Spills round a robot's dish tub must be caught before they reach the electronics below, and a front lip must keep the tub in place; 3,000 pieces do both each year. From the robot's axis and the floor, y forward, the piece lies on a steel deck at z = 273 with M4 screws at radius 118, 60, 180 and 300 degrees from front, and leaves room inside for three load cells under a 264 mm weighing plate whose underside is at z = 287. A silicone seal grips a 2 mm edge at 129.3 mm radius, with its top at z = 282, and its lip touches the plate.

A liner of 162.5 mm inner radius and 3 mm wall stands behind the tub, ending at z = 277.5. Outside, a rear shell meets the lip's wall at y = 0, with a tongue that reaches 4 mm in behind it. A hose of 9 mm bore leaves at (−96, −108), and an upward camera hangs from 3.5 mm screws at (±54, 170), z = 285, below a 58 × 14 × 1.5 mm pane at y = 188; the tub's load goes through the cells, so only spills and knocks act here.

Catching liquid calls for one piece without joints, so lip, floor and gutter are a single PC-ABS moulding with 3 mm walls, drawn upward.

The floor is open in the middle for the cells, with three lugs left for the screws. A rim round this opening stands at 129.3 mm radius, under the weighing plate's edge, so the plate sheds liquid outside it. The rim ends 5 mm below the plate, and the seal on it closes that gap to splashes. From rim to outer wall the gutter holds about 29,600 mm² × 6 mm = 0.18 litre while the spout drains it. The spout is 9 mm outside, to fit the hose.

Behind the liner the floor turns up by 20 mm, in a thinner wall of 1.5 mm, so water off the liner lands inside. The front lip slopes down 17.5 degrees toward the front; a rebate in its top holds the pane. Two long bosses beneath it take the camera's screws and start with a guiding bore.

The model, in FreeCAD:

```python
"""Tub deck."""

import math

import FreeCAD as App
import Part
from FreeCAD import Vector

WALL = 3  # large shells
GAP = 0.25  # each cover stands this far back from a seam
LAP, LAP_T, LAP_PLAY = 4, 1.5, 0.3  # a tongue behind a seam: its reach, its thickness and its play
FAR = 300  # beyond the body's radius
BODY = [(205, -40), (209, 100), (210, 190), (210, 250), (206.5, 320), (200, 385), (195, 440), (193, 520), (192.5, 590), (194, 636), (200, 669), (208.5, 701), (213.5, 735), (210.5, 757), (201, 779), (188, 800)]
BELT_Z = 273
HEAD_Z = BODY[-2][1]  # seam under the tray ring
LIP_Z, LIP_SLOPE = 379, 17.5  # the lip's height at the side seam, and its fall to the front
ROLL_OUT, ROLL_IN = 10, 7  # radii of its rolled edges
WELL_R, WELL_FLAT, WELL_CORNER, WELL_DRAFT = 162.5, 158, 60, 0.6
WELL_Z = BELT_Z + WALL
UPSTAND_H = 20
WINDOW_Z = 559
CHIN_Y, CHIN_W, CHIN_H, CHIN_R = 188, 58, 14, 3  # window of the upward camera
PANE, LEDGE = 1.5, 2.5  # the windows' thickness and the ledge they are bonded to
MIDDLE_Z = 766
UPRIGHT_R = 179
CELL_ANGLES = (0, 120, 240)
FLANGE_IN = 128
RIM_R, RIM_T, RIM_H, LUG_R, LUG_W = 129.3, 2, 9, 118, 14  # a rim under the weighing plate keeps spills out; the piece is screwed down by lugs inside it
HOSE = (12, 9)
SPOUT_L = 20
CHIN_LENS = (185.5, 314)
BROW_LENS = (163, 737)
PLATE_HOLE, PLATE_DROP = (54, -16), MIDDLE_Z - BROW_LENS[1]  # from the lens to a fixing hole of its plate
TAB_DRAFT = 0.55
CLEAR = {3: 3.4, 3.5: 3.9, 4: 4.5, 5: 5.5}  # clearance holes; a hole of 3, 4, 5 or 6 is a thread
PILOT_D = 2.8
BOSS_D = 7


def slope(degrees):
    return math.tan(math.radians(degrees))


def polar(radius, degrees):
    """A place in plan: the angle runs from the front toward the right."""
    return radius * math.sin(math.radians(degrees)), radius * math.cos(math.radians(degrees))


def both(*places):
    """Places on the right, and their twins on the left."""
    return [(side * x, y) for side in (-1, 1) for x, y in places]


CHIN_BOSSES = both((PLATE_HOLE[0], CHIN_LENS[0] + PLATE_HOLE[1]))
RING_SCREWS = [polar(LUG_R, a + 60) for a in CELL_ANGLES]
REAR_PASS = (96, -108)
DRAIN = (-REAR_PASS[0], REAR_PASS[1])  # the hose goes straight down through the decks and the chassis
UP = Vector(0, 0, 1)
DOWN = Vector(0, 0, -1)


def block(x=(-FAR, FAR), y=(-FAR, FAR), z=(-FAR, 4 * FAR)):
    """A box between two values on each axis."""
    return Part.makeBox(x[1] - x[0], y[1] - y[0], z[1] - z[0], Vector(x[0], y[0], z[0]))


def rod(at, way, d, length, draft):
    """A round bar from a point along a direction; it widens on its way."""
    return Part.makeCone(d / 2, d / 2 + length * slope(draft), length, Vector(at), way)


def sideways(outline):
    """An outline in y and z, extruded to both sides."""
    points = [Vector(-FAR, y, z) for y, z in outline]
    return Part.Face(Part.makePolygon(points + points[:1])).extrude(Vector(2 * FAR, 0, 0))


def turned(outline):
    """An outline in radius and z, revolved."""
    points = [Vector(r, 0, z) for r, z in outline]
    return Part.Face(Part.makePolygon(points + points[:1])).revolve(Vector(0, 0, 0), UP, 360)


def barrel(inset=0):
    """The body's figure of revolution, with its seam at the back."""
    curve = Part.BSplineCurve()
    curve.interpolate([Vector(0, -r, z) for r, z in BODY])
    line = curve.toShape()
    points = []
    for k in range(41):
        u = line.getParameterByLength(line.Length * (k / 40))
        along = line.tangentAt(u)
        points.append(line.valueAt(u) + Vector(0, along.z, -along.y) * inset)
    side = Part.BSplineCurve()
    side.interpolate(points)
    rest = Part.makePolygon([points[-1], Vector(0, 0, points[-1].z), Vector(0, 0, points[0].z), points[0]])
    return Part.Face(Part.Wire([side.toShape()] + rest.Edges)).revolve(Vector(0, 0, 0), UP, 360)


def lip_z(y, inset=0):
    return LIP_Z - y * slope(LIP_SLOPE) - inset / math.cos(math.radians(LIP_SLOPE))


def mouth(inset=0):
    """The opening for the tub: all that lies above the lip."""
    top = HEAD_Z + 40
    return sideways([(-FAR, lip_z(-FAR, inset)), (FAR, lip_z(FAR, inset)), (FAR, top), (-FAR, top)])


def flatted(radius, flat, corner, z):
    """A circle with a flat toward the front: the plan of the tub and of its well."""
    angle = math.degrees(math.acos((flat - corner) / (radius - corner)))
    cx, cy = polar(radius - corner, angle)
    mx, my = polar(corner, angle / 2)
    ex, ey = polar(radius, angle)
    edges = [
        Part.LineSegment(Vector(-cx, flat, z), Vector(cx, flat, z)),
        Part.Arc(Vector(cx, flat, z), Vector(cx + mx, cy + my, z), Vector(ex, ey, z)),
        Part.Arc(Vector(ex, ey, z), Vector(0, -radius, z), Vector(-ex, ey, z)),
        Part.Arc(Vector(-ex, ey, z), Vector(-cx - mx, cy + my, z), Vector(-cx, flat, z)),
    ]
    return Part.Wire([e.toShape() for e in edges])


def well(inset=0):
    plans = []
    for z in (WELL_Z - inset, HEAD_Z + 40):
        out = inset + (z - WELL_Z) * slope(WELL_DRAFT)
        plans.append(flatted(WELL_R + out, WELL_FLAT + out, WELL_CORNER + out, z))
    return Part.makeLoft(plans, True, True)


def torso(inset=0):
    """The white body up to the lip, with rolled edges."""
    low = WELL_Z + UPSTAND_H  # the lip lies wholly above this
    body = barrel(inset).cut(mouth(inset))
    outer = [e for e in body.Edges if all(v.Z > low for v in e.Vertexes)]
    body = body.makeFillet(ROLL_OUT - inset, outer)
    body = body.cut(well(inset))
    inner = [e for e in body.Edges if all(v.Z > low and math.hypot(v.X, v.Y) < WELL_R + ROLL_OUT for v in e.Vertexes)]
    return body.makeFillet(ROLL_IN - inset, inner)


def chin_cut(inset, width, height, radius):
    """A rounded rectangle at a depth below the top of the lip at the upward camera, extruded upward."""
    x, y = width / 2 - radius, height / 2 - radius
    corners = [(x, y, 0), (-x, y, 90), (-x, -y, 180), (x, -y, 270)]
    arcs = [Part.makeCircle(radius, Vector(cx, cy, 0), UP, a, a + 90) for cx, cy, a in corners]
    lines = [Part.makeLine(a.Vertexes[-1].Point, b.Vertexes[0].Point) for a, b in zip(arcs, arcs[1:] + arcs[:1])]
    face = Part.Face(Part.Wire([e for pair in zip(arcs, lines) for e in pair]))
    face.Placement = App.Placement(Vector(0, CHIN_Y, lip_z(CHIN_Y, inset)), App.Rotation(Vector(1, 0, 0), -LIP_SLOPE))
    return face.extrude(Vector(0, 0, 8))


def chin_rebate(inset=0):
    return chin_cut(PANE + 0.1 + inset, CHIN_W + 2 * (GAP + inset), CHIN_H + 2 * (0.6 + inset), CHIN_R + inset)


def lap_rebate():
    """What the front shells give up of their outer walls to the rear shell's tongue."""
    part = barrel(LAP_T).common(block(y=(-1, LAP + GAP)))
    return part.cut(block(x=(-UPRIGHT_R, UPRIGHT_R))).cut(mouth(ROLL_OUT - GAP))


def screw_boss(at, way, length, depth):
    """A boss for a 3.5 thread-forming screw, from its face back to the wall, and its cored pilot hole."""
    return rod(at, way, BOSS_D, length, 1), rod(at + way * depth, way * -1, PILOT_D - 0.2, depth + 0.5, 0.5)


def splash_rim(deck_z):
    """It stands under the edge of a weighing plate, which sheds spills outside it."""
    inner, outer, top = RIM_R - RIM_T / 2, RIM_R + RIM_T / 2, deck_z + RIM_H
    return turned([(inner, deck_z + 1), (outer, deck_z + 1), (outer - 0.2, top), (inner + 0.2, top)])


def spout(at, tip_z, floor_z):
    """The outlet under a gutter's floor, and its bore."""
    return rod((*at, tip_z), UP, HOSE[1], floor_z - tip_z - 1, TAB_DRAFT), rod((*at, floor_z), DOWN, HOSE[1] - 2.6, floor_z - tip_z, TAB_DRAFT)


def scale_opening(deck_z):
    """The opening for the load cells, which leaves three lugs, and the lugs' screw holes."""
    opening = Part.makeCylinder(FLANGE_IN, WALL, Vector(0, 0, deck_z))
    for x, y in RING_SCREWS:
        lug = bar(Vector(x, y, deck_z), Vector(2 * x, 2 * y, deck_z), LUG_W)
        opening = opening.cut(lug.extrude(Vector(0, 0, WALL)))
    return [opening] + [Part.makeCylinder(CLEAR[4] / 2, WALL, Vector(x, y, deck_z)) for x, y in RING_SCREWS]


def make_tub_deck():
    """The lip round the tub, and the floor of the well: a closed gutter that drains through a spout."""
    plate_z, behind = CHIN_LENS[1] - PLATE_DROP, WALL + LAP_PLAY
    bosses, pilots = zip(*(screw_boss(Vector(x, y, plate_z), UP, 44, 36) for x, y in CHIN_BOSSES))
    guides = [rod((x, y, plate_z + 20), DOWN, 3.7, 21, 0.5) for x, y in CHIN_BOSSES]
    outlet, bore = spout(DRAIN, BELT_Z - SPOUT_L, WELL_Z)

    # the floor turns up behind the liner, and runs on up both seams
    rim, top = WELL_Z + UPSTAND_H, LIP_Z - 2 * ROLL_IN
    pan = well(behind + LAP_T)
    pan = pan.common(sideways([(-FAR, BELT_Z), (2, BELT_Z), (3, top), (-LAP, top), (-LAP - 1, rim), (-FAR, rim)]))
    pan = pan.cut(well(behind).common(block(y=(-FAR, GAP), z=(WELL_Z, LIP_Z))))
    pan = pan.cut(well(WALL / 2).common(block(z=(WELL_Z, LIP_Z))))
    pan = pan.fuse(outlet).removeSplitter()

    room = torso(WALL)
    for boss in bosses:
        room = room.cut(boss)

    deck = torso().common(block(y=(GAP, FAR), z=(BELT_Z, WINDOW_Z)))
    deck = deck.cut(room)
    deck = deck.fuse(pan).removeSplitter()
    for tool in [chin_rebate(), lap_rebate(), *scale_opening(BELT_Z), *pilots, *guides, bore]:
        deck = deck.cut(tool)
    deck = deck.cut(chin_cut(6, CHIN_W - 2 * LEDGE, CHIN_H - 2 * LEDGE, CHIN_R - LEDGE))
    return deck.fuse(splash_rim(BELT_Z)).removeSplitter()


def bar(a, b, width):
    """A round-ended bar from a to b, as a face."""
    way = (b - a).normalize()
    end = way * (width / 2)
    side = Vector(-end.y, end.x, 0)
    edges = [
        Part.Arc(a + side, a - end, a - side),
        Part.LineSegment(a - side, b - side),
        Part.Arc(b - side, b + end, b + side),
        Part.LineSegment(b + side, a + side),
    ]
    return Part.Face(Part.Wire([e.toShape() for e in edges]))


result = make_tub_deck()
Part.show(result)
```
